Four of these carry each coil set of a 10 kV dry transformer on its steel clamps. Zero is the limb's axis, at the height of the clamp's flange.

- Flange: 190 to 247 mm in front of or behind the axis. Two 6 mm slotted spring pins (ISO 8752), 6.4 to 6.7 mm across where they are free, stand 22 mm out of it, 130 and 190 mm sideways, 218.9 mm out.
- Coil undersides: 89.1 mm up, on a rubber pad pressed to 7 mm.
- LV coil: bore 202 x 414 mm, corners R28; three 4.5 mm packs begin 1, 18.5 and 36 mm outside it. Support all three, and cover little of the air ducts between.
- HV coil: bore 360 x 580 (R90), outside 440 x 660 mm.
- An insulating cylinder, 320 x 532 mm outside (R87), stands between them, wedged onto the LV coil, and that coil onto the limb. Keep it and the HV coil from shifting more than about 4 mm.
- Load: about 4.3 kN when hot.
- Next coil set: 490 mm away.
- Coils reach 140 °C; 3,600 a year.

The block is a stiff insulator between earthed steel and a 10 kV coil. I cast it in silica-filled epoxy, gelled under pressure in a heated die, which 3,600 a year pays for.

It is 82.1 high, which with the 7 mm pad brings the coils to their level. It is 54 wide to stay on the flange, and its outer end is level with the HV coil's side. Toward the limb it runs to a square point that reaches under all three LV packs. A blunt end of full width would cover more of the ducts.

A round-ended rib, 12 wide, 42 long across the block and 20 high, stands up between cylinder and HV coil. At the coils' underside it clears them by about 3 and 1.6, so it limits their sideways shift without wedging. Its 3 mm chamfer guides them on.

Front to back the wedges hold the cylinder, and the rib's ends hold the HV coil. A round 20 mm peg on the same centre would meet the bore on the side of its round corner and let the coil slide about 8.6, where about 4 is allowed. The rib lets it slide 3.7. The block's play on its pins, 0.4 at most, would make that 4.6, because the round corner also pushes the rib toward the limb. So I ask the fitter to set each block with epoxy paste round its pins, which takes up the play. I ask the pad's designer for a slot 11.4 by 41.4, tight enough to stay on the rib. The blocks on top of the coils take the same pad, so I ask their designer for the same rib.

Two 7.2 mm holes in the foot, 60 apart, drop over the pins and keep the block square; they are 2 deeper than the pins, to let the foot seat on the flange. The pins' free ends are up to 6.7 across, so a 6.5 mm hole would be 0.2 too tight and could jam on them. The sides have 1° of draft. The load is under 1 MPa at the foot.

CAD program (build123d, mm):

```python
"""Lower block.

The face toward the coil lies on z = 0, 82.1 above the clamp's flange. The origin is 160 sideways from the limb's axis
and 218.9 in front of or behind it; +x points sideways, away from the limb. COIL_Z and LOWER_SEAT_Z are heights over the floor.
"""

from build123d import *

INCH = 25.4
SIDES = (-1, 1)
FLIP = Rot(180, 0, 0)
EDGE_BREAK = 1
FLANGE = 2.25 * INCH
CLAMP_H = 6.25 * INCH
CLAMP_T = 5 * INCH / 16
COIL_Z = 305
BLOCK_X, BLOCK_L, BLOCK_W, BLOCK_R, BLOCK_DRAFT = 160, 120, 54, 5, 1  # on the face toward the coil
NOSE_X = 68  # toward the limb each block ends in a square point, which reaches in under all three packs of the LV coil
BLOCK_PLAN = [(NOSE_X - BLOCK_X, 0), (NOSE_X - BLOCK_X + BLOCK_W / 2, -BLOCK_W / 2), *((BLOCK_L / 2, s * BLOCK_W / 2) for s in SIDES),
              (NOSE_X - BLOCK_X + BLOCK_W / 2, BLOCK_W / 2)]
PAD_PRESSED = 7
LOWER_SEAT_Z = COIL_Z - PAD_PRESSED
LOWER_BLOCK_H = LOWER_SEAT_Z - FLANGE - CLAMP_H
RIB_X, RIB_W, RIB_L, RIB_H, RIB_TAPER, RIB_LEAD = 165.5, 12, 42, 20, 1, 3  # its ends keep the HV coil from sliding front to back
DOWEL_D = 6
DOWEL_L = 30
DOWEL_SPAN = 60  # two of them locate each lower block and keep it square
DOWEL_HOLE = (DOWEL_D + 1.2, DOWEL_L - CLAMP_T + 2)  # the pins' free ends are up to 6.7 across


def block_face():
    with BuildSketch() as plan:
        Polygon(*BLOCK_PLAN, align=None)
        fillet(plan.vertices(), BLOCK_R)
    return plan.sketch


def block(height):
    with BuildPart() as piece:
        extrude(block_face(), amount=-height, taper=BLOCK_DRAFT)
        for z, inset in ((0, 0), (RIB_H, RIB_TAPER)):
            with BuildSketch(Plane.XY.offset(z)):
                with Locations((RIB_X - BLOCK_X, 0)):
                    SlotOverall(RIB_L - 2 * inset, RIB_W - 2 * inset, rotation=90)
        loft()
        chamfer(piece.edges().group_by(Axis.Z)[-1], RIB_LEAD)
    return piece.part


with BuildPart() as piece:
    add(block(LOWER_BLOCK_H))
    with Locations([Pos(s * DOWEL_SPAN / 2, 0, -LOWER_BLOCK_H) * FLIP for s in SIDES]):
        CounterSinkHole(DOWEL_HOLE[0] / 2, DOWEL_HOLE[0] / 2 + EDGE_BREAK, DOWEL_HOLE[1])

result = piece.part
```
